Frame of a robot's two-finger gripper. Datum: where the wrist flange's axis meets the frame's top face; x left, y up, z forward; mm.

- Wrist flange above: 31.5 recess, 6 mm dowel at x 25, M6 screws from above at x ±50, z ±14.
- Two meshing gears, 75 over the teeth, on axes x ±36, y −50, between z 12 and 26.
- On the same axes two links, 24 thick about z 0, swing 6.5° to 72.5° outward from straight down. Left: fixed 10 mm pin. Right: journal in a 12 mm bush.
- Two more links on fixed 8 mm pins at x ±23, y −100.
- Front plate at z 27 holds the pins' other ends; M4 at (±82, −36), (±6, −110), (0, −6).
- Camera stalk on the left flank: M4 at y −41, z −20 and 6.
- Loads: up to 5.5 kN on each 8 mm pin; 10 kg held 342 below the top.
- 30 a year, outdoors.

The pins need support at both ends, so the body is an open box: back wall, top and sides in one piece, closed by the front plate. Milled from a 6061 block, its bores come from one set-up and the gears mesh at the right distance.

The back wall is 10 thick. Half of 5.5 kN on an 8 mm pin presses there with 34 MPa. The cavity clears the gears by 1.5 mm, which leaves 11 mm of top for the M6 threads and sides of 19 that take the stalk's screws blind.

Below y −48 the sides open into slots for the swinging links, with a floor 1 mm behind them. A tongue between the links carries the two lower plate screws.

A 3 mm spigot centres the body in the flange and the dowel clocks it. With the hand level, 10 kg at 342 mm is 34 N·m, or 0.6 kN on each of two screws. The top corners are rounded to 34, outside the screws.

The model, in CadQuery:

```python
"""Gripper body."""

import cadquery as cq

PITCH = {3: 0.5, 4: 0.7, 5: 0.8, 6: 1, 8: 1.25, 10: 1.5, 12: 1.5, 14: 2, 16: 1.5, 20: 1.5, 22: 1.5, 24: 1.5, 25: 1.5, 27: 1.5, 32: 1.5, 33: 1.5, 35: 1.5, 40: 1.5}
PLAY = 0.04  # taken off a spigot or a running journal
SEAT = 0.02  # interference of a dowel or a fixed pin in its hole
TOOL_PCD = 50
TOOL_RECESS = 31.5
GRIPPER_SCREWS = (50, 14)
GRIP_OUTLINE, GRIP_BACK, GRIP_FLOOR, GRIP_OUTPUT, GRIP_TOP_T = ((94, 0, 34), (94, -70, 4), (50, -116, 4)), -40, -30, 26, 11
GRIP_MODULE = 1.5
GRIP_TEETH = 48
GRIP_GEAR = (GRIP_MODULE * GRIP_TEETH / 2, -50)
GRIP_OFFSET = (-13, -50)
GRIP_LINK_T = 24
GRIP_PIN = 8
IDLE_PIN = 10
GRIP_SCREWS = ((-82, -36), (82, -36), (-6, -110), (6, -110), (0, -6))
GRIP_PIVOT = (GRIP_GEAR[0] + GRIP_OFFSET[0], GRIP_GEAR[1] + GRIP_OFFSET[1])
STALK_FOOT = ((-41, -20), (-41, 6))


def square_of(x, y):
    return [(a * x, b * y) for a in (-1, 1) for b in (-1, 1)]


def prism(corners, bottom, top):
    """A prism over a polygon through (x, y) or (x, y, radius)."""
    solid = (
        cq.Workplane("XY", origin=(0, 0, bottom))
        .polyline([c[:2] for c in corners])
        .close()
        .extrude(top - bottom)
    )
    for x, y, radius in (c for c in corners if len(c) > 2):
        corner = cq.selectors.NearestToPointSelector((x, y, (bottom + top) / 2))
        solid = solid.edges("|Z").edges(corner).fillet(radius)
    return solid


def mirrored(*corners):
    """The corners of a right half, followed by those of the left."""
    return [*corners, *[(-c[0], *c[1:]) for c in corners[::-1]]]


def drill(face, points, d, depth):
    """Holes from a workplane, along its normal."""
    return face.pushPoints(points).circle(d / 2).extrude(depth)


def tap(face, points, m, engaged):
    """Blind threads against the normal, 3.5 pitches deeper than their screws reach."""
    return drill(face, points, m, -(engaged + 3.5 * PITCH[m]))


TOOL_DOWEL = (TOOL_PCD / 2, 0)
GRIP_FRONT = GRIP_OUTPUT + 1
EAR_SCREWS = square_of(*GRIPPER_SCREWS)
GRIP_SIDE = GRIP_OUTLINE[0][0]

x, y = GRIP_GEAR
body = prism(mirrored(*GRIP_OUTLINE), GRIP_BACK, GRIP_FRONT)
room, slots = [(x + 39, y - 24, 20), (x - 10, -130)], [(x + 39, y + 2, 4), (110, y + 2), (110, -130)]
for side, floor in ((room, GRIP_FLOOR), (slots, -GRIP_LINK_T / 2 - 1)):  # the links swing out through the slots
    corners = mirrored((x + 39, -GRIP_TOP_T, 20), *side, (11, -130), (11, -104, 4))
    body = body.cut(prism(corners, floor, GRIP_FRONT))
body = body.union(cq.Workplane("ZX").circle((TOOL_RECESS - PLAY) / 2).extrude(3))

back, wall = cq.Workplane("XY", origin=(0, 0, GRIP_BACK)), GRIP_FLOOR - GRIP_BACK
front = cq.Workplane("XY", origin=(0, 0, GRIP_FRONT))
top = cq.Workplane("XZ")
flank = cq.Workplane("YZ", origin=(GRIP_SIDE, 0, 0))
body = (
    body.cut(drill(back, [GRIP_GEAR], IDLE_PIN - SEAT, wall))
    .cut(drill(back, [(-x, y)], IDLE_PIN + 2, wall))  # for the bush of the driven link's journal
    .cut(drill(back, mirrored(GRIP_PIVOT), GRIP_PIN - SEAT, wall))
    .cut(tap(front, GRIP_SCREWS, 4, 9))
    .cut(drill(top, [TOOL_DOWEL], 6 - SEAT, GRIP_TOP_T))
    .cut(drill(top, EAR_SCREWS, 6, GRIP_TOP_T))
    .cut(tap(flank, STALK_FOOT, 4, 10))
)

result = body
```
